In a robot's lamp, 18 LEDs on a 76 mm square board each need a lens (9.9 mm across, 6.6 mm high) held centrally over them, and their heat, at most 6.6 W, has to reach the metal lamp face in front. The LEDs lie on two circles about the board's centre, twelve at 29 mm radius starting at 15° and six at 17 mm starting at 0°; a thermal camera's 12 mm lens passes through the middle, and four M3 screws on a 64 mm square go through the board into the lamp face. That face has a recess of 80.4 mm diameter, with a window 7 mm in from its back; the lamp's pod, the tube behind the face, is 102 mm wide inside; 100 a year.

Heat and lens position can be handled by one solid ring between board and face. Aluminium 6061 conducts well and turns easily, and a layer of heat-conducting silicone insulates it from the board's copper.

A flange of 98 mm diameter and 2.5 mm thickness is clamped on the lamp face by the board's own screws. Between the recess and its own 0.3 mm chamfer it touches over π/4 × (97.4² − 80.4²) = 2370 mm², less four screw holes, which is the path for the heat.

From the flange an 80 mm body rises into the recess. The total height of 6.7 mm just covers the lenses and leaves 2.8 mm to the window. Each lens has a 10 mm hole, 0.1 mm larger than itself, drilled in a jig. The thinnest web between two lens holes is 3.3 mm. The 18 mm middle bore keeps 3 mm of air round the thermal camera's lens.

CAD program (CadQuery, mm):

```python
"""Reflector. It centres a lens on each LED. The lamp board's screws clamp its flange on the lamp face, with heat-conducting paste, so that the LEDs' heat goes into the pod. z = 0 lies on the board, and z runs toward the window; the lamp face's back is at z = 2.5."""

import math
import cadquery as cq

CLEAR = {2: 2.4, 3: 3.4, 4: 4.5, 5: 5.5, 6: 6.6, 8: 9}
LEAD_IN = 0.5
LAMP_EYE = 74
WINDOW_RIM = 3
LAMP_HOLES = 64
LAMP_BORE = 18
REFLECTOR_H, REFLECTOR_FLANGE, REFLECTOR_FLANGE_T = 6.7, 98, 2.5
LED_RINGS = ((12, 29, 15), (6, 17, 0))
LENS_HOLE = 10


def polar(radius, degrees):
    return radius * math.cos(math.radians(degrees)), radius * math.sin(math.radians(degrees))


def circle_of(radius, count, first=0):
    return [polar(radius, first + 360 * k / count) for k in range(count)]


LEDS = [spot for count, radius, first in LED_RINGS for spot in circle_of(radius, count, first)]

size, step = LAMP_EYE + 2 * WINDOW_RIM, REFLECTOR_FLANGE_T
reflector = (
    cq.Workplane("XY")
    .circle(REFLECTOR_FLANGE / 2)
    .extrude(step)
    .edges("%CIRCLE")
    .chamfer(0.3)
    .faces(">Z")
    .workplane()
    .circle(size / 2)
    .extrude(REFLECTOR_H - step)
    .faces(">Z")
    .edges()
    .chamfer(LEAD_IN)
    .faces(">Z")
    .workplane()
    .hole(LAMP_BORE)
    .pushPoints(LEDS)
    .hole(LENS_HOLE)
    .rarray(LAMP_HOLES, LAMP_HOLES, 2, 2)
    .hole(CLEAR[3])
)

result = reflector
```
